- Housing that tilts a welding torch about J5 and carries its rotary flange on J6. Datum: where the axes cross; y along J5, z up along J6, tool below.
- It hangs between forearm beams at y = ±72; a boss reaches in to y = -64.
- J5 reducer output: 56 mm disc, face at y = -47, four M5 and a 4 mm dowel on 44 mm. The 70 mm case round it ends at y = -52.
- Opposite support: a trunnion with a 28 mm spigot, seated at y = 70, four M3 on 39 mm.
- Cross shaft on J5: 16 mm bearing, y = 29.5 to 34.5. Two mitre gears, 27 mm across, join it to the upright pinion's shaft.
- Upright pinion at y = 50, in a 30 mm sleeve from z = -66 to -15.5. The sleeve's outside is 0.2 mm off centre; turning it sets the gear mesh.
- Flange bearing: 120 x 15 mm, lower face at z = -94, eight M5 on 105 mm. An 85 mm gear above it ends at z = -69. The flange's 55 mm tube runs up through both to z = -62, in a seal 63 mm across and 4 mm high.
- A cap closes the box from below: four M4 at x = ±52, y = ±58.
- A 24 mm cable bends down through the middle.
- Peak: 50 N m on J5, 20 on J6.
- Greased gears, dusty air; 300 yearly.

The wrist hangs at the arm's far end, so it is aluminium. Its shape of a box with two ears is sand cast in A356-T6 and machined from all six sides.

The box, 128 x 140 mm, holds flange bearing and gear. A 6 mm roof with a seal seat keeps their grease from the cable. Between the ears 56 mm stays open, so the cable can bend.

The wide ear, 54 mm in radius, has 17 mm of metal under the reducer's screws. Those screws go in from between the ears, where a key has little room, so four 5.5 mm holes through the narrow ear let one reach them. The trunnion covers these holes later.

The facing sides of the two ears are 116 and 90 mm high. Cast upright, they would tear the sand as the pattern is drawn, and the reducer's screw heads would bear on a rough skin. So both are cast with 1° of draft and, at their tops, 3 mm of stock, and are milled from above to y = -30 and y = 26. The cutter stops 1 mm above the box, whose top stays as cast.

The narrow ear is 60 mm wide and 44 mm deep. Its 30 mm sleeve bore is cut from the top, 0.2 mm off the pinion's axis, to suit the eccentric sleeve. Two set screws lock it. The 16 mm bearing seat and the trunnion's pilot are bored together from the outer face.

CAD program (build123d, mm):

```python
"""Wrist."""

import math
from collections import namedtuple
from functools import cache
from build123d import *

X, Y, Z = Vector(1, 0, 0), Vector(0, 1, 0), Vector(0, 0, 1)
UP = (Align.CENTER, Align.CENTER, Align.MIN)
COARSE = {3: 0.5, 4: 0.7, 5: 0.8, 6: 1, 8: 1.25, 10: 1.5, 12: 1.75, 20: 2.5}  # metric thread pitches
CLEARANCE = {3: 3.4, 4: 4.5, 5: 5.5, 6: 6.6, 8: 9, 10: 11, 12: 13.5, 16: 18}
POINT = 0.3  # height of a drill's point, in diameters
LEAD = 0.5  # lead-in chamfer of seats and spigots
RAMP_L, RAMP_ANGLE = 2.5, 20  # lead-in of the bores that an O-ring enters
STOCK = 3  # machining stock on castings
DRAFT = 1
Holes = namedtuple("Holes", "spots way d depth pitch counterbore countersink reamed pilot", defaults=(0, None, 0, False, 0))  # pitch: tapped; pilot: drilled on to this depth
Seat = namedtuple("Seat", "at way steps")  # a stepped bore
Step = namedtuple("Step", "d depth fit cored ramp", defaults=(False, 0, False))  # cored: its diameter as cast; ramp: an O-ring enters it
Pin = namedtuple("Pin", "d length out")  # a hardened dowel, ISO 8734, and how far it stands out of the piece that it is pressed into
PIN_4 = Pin(4, 10, 4)
PIN_GRIP = 0.015
ZERO_D = 4  # reamed holes in the two links of each axis line up at its zero, for the mastering pin


def frame(at, z, x=None):
    return Location(Plane(Vector(at), x_dir=x or (Y if abs(Vector(z).X) > 0.9 else X), z_dir=z))


def near(y):
    """The upright plane at y, seen from the right side: sketches in it are drawn in x and z."""
    return Plane.XZ.offset(-y)


def polar(radius, angle):
    return radius * math.cos(math.radians(angle)), radius * math.sin(math.radians(angle))


def ring(place, d, count, z=0, start=0):
    return [(place * Pos(*polar(d / 2, start + 360 * k / count), z)).position for k in range(count)]


def grid(xs, ys, zs):
    return [Vector(x, y, z) for x in xs for y in ys for z in zs]


def both(size):
    return -size, size


def tapped(spots, way, d, depth, pitch=None, pilot=0):
    pitch = pitch or COARSE[d]
    return Holes(spots, way, d, depth, pitch, pilot=pilot or depth + 2 * pitch)


def clear(spots, way, screw, depth, **head):
    return Holes(spots, way, CLEARANCE[screw], depth, **head)


def pinned(spots, way, pin):
    return Holes(spots, way, pin.d - PIN_GRIP, pin.length - pin.out + 1, reamed=True)


def zero_hole(at, way, depth):
    return Holes([Vector(at)], way, ZERO_D, depth, reamed=True)


FORE = 676  # J3 to the wrist centre, along the J4 line
ROOT_X = 283  # J3 to the forearm's root
BEAM = FORE - ROOT_X
HOME = Location()
Cycloid = namedtuple("Cycloid", "flange thick bolts screw screws case front rear carrier output back bore ratio")
J1_GEAR = Cycloid(222, 22, 204, 8, 12, 182, 39, -24, 150, 44, -14, 64, 32.5)
J2_GEAR = Cycloid(190, 20, 174, 8, 12, 160, 32, -26, 140, 42, -32, 36, 161)
J3_GEAR = Cycloid(159, 18, 146, 6, 12, 133, 28, -24, 118, 36, -29, 31, 105)
Cluster = namedtuple("Cluster", "circle screw inner large start")
J2_CLUSTER, J3_CLUSTER = Cluster(124, 8, 87, 12, 30), Cluster(100, 6, 73, 10, 90)
Wave = namedtuple("Wave", "flange thick bolts screw screws case front rear disc output circle out_screw out_screws ratio")
J4_GEAR = Wave(140, 8, 128, 4, 12, 116, 20, -24, 100, 25, 80, 5, 8, 50)
J5_GEAR = Wave(90, 5, 81, 4, 8, 70, 27, -4, 56, 32, 44, 5, 4, 80)
OUTPUT_ANGLES = {J4_GEAR: [22.5 + 45 * k for k in range(J4_GEAR.out_screws)], J5_GEAR: [side + a for side in (0, 180) for a in both(22.5)]}
BEARING_688 = (8, 16, 5)
CROSS_ROLLER = (55, 120, 15)


def output_spots(place, g, z):
    return [(place * Pos(*polar(g.circle / 2, a), z)).position for a in OUTPUT_ANGLES[g]]


def output_pin(place, g, z):
    """Where a dowel clocks its output, between two groups of screws."""
    d, angle = {J1_GEAR: (J1_OUT_BOLTS, 20), J2_GEAR: (J2_CLUSTER.circle, J2_CLUSTER.start + 60), J3_GEAR: (J3_CLUSTER.circle, J3_CLUSTER.start + 180), J4_GEAR: (J4_GEAR.circle, 0), J5_GEAR: (J5_GEAR.circle, 90)}[g]
    return ring(place, d, 1, z, angle)


J1_OUT_BOLTS = 122
GREASE_D = 10
GREASE_PITCH = 1


def grease_way(at, angle, radius, depth):
    way = Vector(polar(1, angle)[0], 0, polar(1, angle)[1])
    return tapped([Vector(at) + way * radius], -way, GREASE_D, 12, GREASE_PITCH, depth)


J5_SEAT_Y = -74
J5 = frame((BEAM, J5_SEAT_Y - J5_GEAR.thick, 0), Y)
J5_ZERO_R = 42
CASE = (128, 140)
CASE_R = 26
CASE_Z = (-94, -62)
NEAR_EAR_Y, NEAR_EAR_R, FAR_EAR_Y, FAR_EAR_W, FAR_EAR_Z = (-62, -30), 54, (26, 70), 60, 28
J6_MODULE, J6_PINION, J6_WHEEL, J6_FACE = 1, 17, 83, 10
SHAFT_Y = J6_MODULE * (J6_PINION + J6_WHEEL) / 2
MITRE_PIN_Z = 19
SHIM_T = 0.5
ECCENTRIC_D = 30
THROW = 0.2
ROLLER_Z = CASE_Z[0] + CROSS_ROLLER[2]
ROLLER_OUTER_BOLTS = 105
ROLLER_SCREWS = 8
PINION_TOP = ROLLER_Z + J6_FACE + 1
LOWER_BEARING_Z = -66
INNER_BEARING_Y = 29.5
ROOF_SEAL = (CROSS_ROLLER[0], 63, 4)
TRUNNION_PILOT = 28
TRUNNION_BOLTS = 39
J5_OUT_Y = J5.position.Y + J5_GEAR.output
WRIST_BOTTOM = Seat((0, 0, CASE_Z[0]), Z, [Step(CROSS_ROLLER[1], CROSS_ROLLER[2], True, CROSS_ROLLER[1] - 2 * STOCK), Step(88, PINION_TOP - CASE_Z[0], False, 88 - 2 * STOCK),
                                           Step(ROOF_SEAL[1], PINION_TOP + ROOF_SEAL[2] - CASE_Z[0], True, 50), Step(CROSS_ROLLER[0] + 1, CASE_Z[1] - CASE_Z[0] + 5, False, 50)])
WRIST_PINION = Seat((THROW, SHAFT_Y, ROLLER_Z), Z, [Step(19.8, LOWER_BEARING_Z - ROLLER_Z)])
WRIST_TOP = Seat((THROW, SHAFT_Y, FAR_EAR_Z), -Z, [Step(ECCENTRIC_D, FAR_EAR_Z - LOWER_BEARING_Z + SHIM_T, True)])
WRIST_FAR = Seat((0, FAR_EAR_Y[1], 0), -Y, [Step(TRUNNION_PILOT, FAR_EAR_Y[1] - INNER_BEARING_Y - BEARING_688[2], True), Step(BEARING_688[1], FAR_EAR_Y[1] - INNER_BEARING_Y, True), Step(13, FAR_EAR_Y[1] - INNER_BEARING_Y + 1)])
WRIST_NEAR = Seat((0, NEAR_EAR_Y[0], 0), Y, [Step(J5_GEAR.case + 4, J5_OUT_Y - 3 - NEAR_EAR_Y[0], False, J5_GEAR.case + 4 - 2 * STOCK), Step(J5_GEAR.disc, J5_OUT_Y - NEAR_EAR_Y[0], True)])
WRIST_LOCK = tapped(grid([-FAR_EAR_W / 2 - 2], [SHAFT_Y], (-39, -50)), X, 5, 19)  # set screws lock the eccentric
WRIST_ROLLER = tapped(ring(HOME, ROLLER_OUTER_BOLTS, ROLLER_SCREWS, ROLLER_Z, 22.5), Z, 5, 12, pilot=13)
WRIST_CAP = tapped(grid(both(52), both(58), [CASE_Z[0]]), Z, 4, 10)
WRIST_J5 = clear(output_spots(frame((0, 0, 0), Y), J5_GEAR, J5_OUT_Y), Y, J5_GEAR.out_screw, NEAR_EAR_Y[1] - J5_OUT_Y + 1)
WRIST_ACCESS = clear(output_spots(frame((0, 0, 0), Y), J5_GEAR, FAR_EAR_Y[1]), -Y, J5_GEAR.out_screw, FAR_EAR_Y[1] - FAR_EAR_Y[0] + 1)  # let the key through the narrow ear to those screws
WRIST_PIN = pinned(output_pin(frame((0, 0, 0), Y), J5_GEAR, J5_OUT_Y), Y, PIN_4)
WRIST_ZEROS = [zero_hole((0, NEAR_EAR_Y[0], J5_ZERO_R), Y, NEAR_EAR_Y[1] - NEAR_EAR_Y[0] + 1), zero_hole((-CASE[0] / 2, 0, ROLLER_Z + 6), X, 10)]  # the first is for J5; the second is for J6, where a two-pin gauge joins it to a hole in the torch's mount below the flange
WRIST_TRUNNION = tapped(ring(frame((0, FAR_EAR_Y[1], 0), Y), TRUNNION_BOLTS, 4, start=45), -Y, 3, 7)
WRIST_GREASE = [grease_way((0, SHAFT_Y, -MITRE_PIN_Z), 0, FAR_EAR_W / 2 + 1, 18), grease_way((0, -35, ROLLER_Z + 6), 180, CASE[0] / 2, 46)]  # inlet and outlet


def turned(profile):
    """A body of revolution about z through (radius, z) corners."""
    with BuildPart() as part:
        with BuildSketch(Plane.XZ):
            Polygon(*profile, align=None)
        revolve(axis=Axis.Z)
    return part.part


def outline(corners, plane=Plane.XY):
    """A polygon whose corners are (u, v) or (u, v, radius)."""
    if sum(a[0] * b[1] - a[1] * b[0] for a, b in zip(corners, corners[1:] + corners[:1])) < 0:
        corners = corners[::-1]
    with BuildSketch() as sketch:
        Polygon(*[c[:2] for c in corners], align=None)
        for u, v, *radius in corners:
            if radius and radius[0]:
                fillet(sketch.vertices().sort_by_distance((u, v, 0))[0], radius[0])
    return plane * sketch.sketch


def block(xs, ys, zs, mode=Mode.ADD):
    with Locations((min(xs), min(ys), min(zs))):
        return Box(*(max(v) - min(v) for v in (xs, ys, zs)), align=Align.MIN, mode=mode)


def rod(d, start, end, mode=Mode.ADD):
    way = Vector(end) - Vector(start)
    with Locations(frame(start, way.normalized())):
        return Cylinder(d / 2, way.length, align=UP, mode=mode)


def drill(*tables):
    """Cuts tables of holes. Threads are plain, at their major diameter."""
    for h in tables:
        core = (h.d - h.pitch) / 2
        if h.pitch:
            wall = [(h.d / 2, 0), (h.d / 2, -h.depth), (core, -h.depth), (core, -h.pilot)]
        elif h.counterbore:
            wall = [(h.counterbore[0] / 2, 0), (h.counterbore[0] / 2, -h.counterbore[1]), (core, -h.counterbore[1]), (core, -h.depth)]
        elif h.countersink:
            wall = [(h.countersink / 2, 0), (core, core - h.countersink / 2), (core, -h.depth)]
        else:
            wall = [(core, 0), (core, -h.depth)]
        tool = turned([(0, 1), (wall[0][0], 1), *wall, (0, wall[-1][1] - 2 * POINT * core)])
        with Locations(*[frame(p, -Vector(h.way)) for p in h.spots]):
            add(tool, mode=Mode.SUBTRACT)


def bore(*seats):
    """Cuts stepped bores; each step that fits has a lead-in."""
    for seat in seats:
        wall, top = [(0, -STOCK - 1)], 0
        for k, s in enumerate(seat.steps):
            wide, long = (RAMP_L * math.tan(math.radians(RAMP_ANGLE)), RAMP_L) if s.ramp else (LEAD, LEAD)
            mouth = [(s.d / 2 + wide, top), (s.d / 2, top + long)] if s.fit else [(s.d / 2, top)]
            wall += [(mouth[0][0], -STOCK - 1)] * (k == 0) + mouth + [(s.d / 2, s.depth)]
            top = s.depth
        tool = turned(wall + [(0, top)])
        with Locations(frame(seat.at, seat.way)):
            add(tool, mode=Mode.SUBTRACT)


def cored(*seats):
    """Adds the cores that leave those bores their stock."""
    for seat in seats:
        for s in seat.steps:
            if s.cored:
                rod(s.cored, Vector(seat.at) - seat.way * (STOCK + 2), Vector(seat.at) + seat.way * (s.depth - STOCK * (s is not seat.steps[-1])))


@cache
def wrist_outside():
    low, lean = CASE_Z[0] - STOCK, math.tan(math.radians(DRAFT))
    with BuildPart() as wrist:
        with BuildSketch(Plane.XY.offset(low)):
            RectangleRounded(CASE[0] + 0.5, CASE[1] + 0.5, CASE_R)
        extrude(amount=CASE_Z[1] - low, taper=DRAFT)
        fillet(wrist.faces().sort_by(Axis.Z)[-1].edges(), 6)
        with BuildPart():  # the wide ear, round the J5 reducer
            with BuildSketch(near(0)):
                Circle(NEAR_EAR_R)
                touch = polar(NEAR_EAR_R, 2)
                Polygon((-touch[0] - 2.5, CASE_Z[1] - 6), (touch[0] + 2.5, CASE_Z[1] - 6), touch, (-touch[0], touch[1]), align=None)
            extrude(amount=80)
            extrude(outline([(NEAR_EAR_Y[0] - 4, CASE_Z[1] - 6), (NEAR_EAR_Y[1] + STOCK + 2.5, CASE_Z[1] - 6), (NEAR_EAR_Y[1] + STOCK, NEAR_EAR_R + 1), (NEAR_EAR_Y[0] - 2, NEAR_EAR_R + 1)], Plane.YZ), amount=CASE[0], both=True, mode=Mode.INTERSECT)
            with BuildSketch(Plane.XY.offset(low)):
                RectangleRounded(*CASE, CASE_R)
            extrude(amount=NEAR_EAR_R + 1 - low, taper=DRAFT, mode=Mode.INTERSECT)
        with BuildPart():  # the narrow ear, round the mitre gears
            top = FAR_EAR_Z + STOCK
            grow = (top - low) * lean
            extrude(outline([(-FAR_EAR_W / 2 - grow, low), (FAR_EAR_W / 2 + grow, low), (FAR_EAR_W / 2, top, 10), (-FAR_EAR_W / 2, top, 10)], near(0)), amount=-80)
            extrude(outline([(FAR_EAR_Y[0] - STOCK - grow, low), (FAR_EAR_Y[1] + 2 + grow, low), (FAR_EAR_Y[1] + 2, top + 1), (FAR_EAR_Y[0] - STOCK, top + 1)], Plane.YZ), amount=CASE[0], both=True, mode=Mode.INTERSECT)
    return wrist.part


@cache
def wrist_rooms():
    with BuildPart() as rooms:
        cored(WRIST_BOTTOM, WRIST_NEAR)
    return rooms.part


with BuildPart() as wrist:
    add(wrist_outside())
    add(wrist_rooms(), mode=Mode.SUBTRACT)
    split(bisect_by=Plane.XY.offset(CASE_Z[0]))
    split(bisect_by=near(FAR_EAR_Y[1]))
    block(both(CASE[0]), (0, CASE[1]), (FAR_EAR_Z, FAR_EAR_Z + STOCK + 1), Mode.SUBTRACT)
    block(both(CASE[0]), (-CASE[1], NEAR_EAR_Y[0]), (CASE_Z[1] + 1, NEAR_EAR_R + 1), Mode.SUBTRACT)
    block(both(CASE[0]), (NEAR_EAR_Y[1], FAR_EAR_Y[0]), (CASE_Z[1] + 1, NEAR_EAR_R + 1), Mode.SUBTRACT)  # mills the facing sides of the ears
    bore(WRIST_BOTTOM, WRIST_PINION, WRIST_TOP, WRIST_FAR, WRIST_NEAR)
    drill(WRIST_LOCK, WRIST_ROLLER, WRIST_CAP, WRIST_J5, WRIST_ACCESS, WRIST_PIN, WRIST_TRUNNION, *WRIST_ZEROS, *WRIST_GREASE)

result = wrist.part
```
